- A glowing round disc on each side of a robot's head, seen by guests from close by.
- It sits in a hole in the plastic head shell: 80.2 in the front half, 80.8 in the rear half, which closes over it later. It is bonded to the front half.
- Distances are from the head's middle plane. The shell's skin is at 141 in the hole's centre line and falls to about 137 at its edge; the wall is 2.5.
- Light comes from a round board of 62 diameter, with two 3.2 holes 24 apart for M3 screws put in from inside. Its LEDs stand in a ring near the edge, facing out, and need a few millimetres of air.
- It must not come out if a guest pulls at it or the bond fails.
- Indoors, wiped often.
- 400 a year.

Everything about the disc is round except two screw holes, and 400 a year is few for a mould. It is turned from opal acrylic rod, which spreads the light of single LEDs, and polished.

The visible disc is 80 in diameter, leaving 0.1 for the bond in the front half, and 0.4 of play in the rear half. Its face is domed by 3 and peaks at 143, so it stands 2 proud of the head. The upright rim reaches 140 and stays outside the skin all round.

Behind the wall is a flange of 84, 2 thick. It is wider than the hole, so the ear can't be pulled out even if the adhesive lets go.

A boss of 34 diameter and 4 high carries the board. It holds the LEDs off the back of the disc, which gives them air and lets their light spread. The two M3 threads go 9 deep through the boss into the disc, because acrylic needs a long thread. At 17 overall, that leaves solid material in front of them.

The model, in CadQuery:

```python
"""Ear. A lit disc; its flange keeps it inside the head, its boss carries the lamp.

z = 0 is the back of the boss, 126 from the head's middle plane; z points out of the head.
"""

import math

import cadquery as cq

EAR_D = 80
EAR_LENGTH = 17
LAMP_PITCH = 24
LAMP_THREAD = 9
SIDES = (-1, 1)


def pair(x, *rest):
    return [(side * x, *rest) for side in SIDES]


EAR_BOSS, EAR_FLANGE, EAR_CROWN = (34, 4), (84, 2), 3

dome_r = ((EAR_D / 2) ** 2 + EAR_CROWN**2) / (2 * EAR_CROWN)
dome_mid = (EAR_D / 4, EAR_LENGTH - dome_r + math.sqrt(dome_r**2 - (EAR_D / 4) ** 2))

ear = (
    cq.Workplane("XZ")
    .moveTo(0, 0)
    .lineTo(EAR_BOSS[0] / 2, 0)
    .lineTo(EAR_BOSS[0] / 2, EAR_BOSS[1])
    .lineTo(EAR_FLANGE[0] / 2, EAR_BOSS[1])
    .lineTo(EAR_FLANGE[0] / 2, EAR_BOSS[1] + EAR_FLANGE[1])
    .lineTo(EAR_D / 2, EAR_BOSS[1] + EAR_FLANGE[1])
    .lineTo(EAR_D / 2, EAR_LENGTH - EAR_CROWN)
    .threePointArc(dome_mid, (0, EAR_LENGTH))
    .close()
    .revolve(360, (0, 0, 0), (0, 1, 0))
)
lamp_holes = cq.Workplane("XY").pushPoints(pair(LAMP_PITCH / 2, 0)).circle(3 / 2).extrude(LAMP_THREAD)

result = ear.cut(lamp_holes)
```
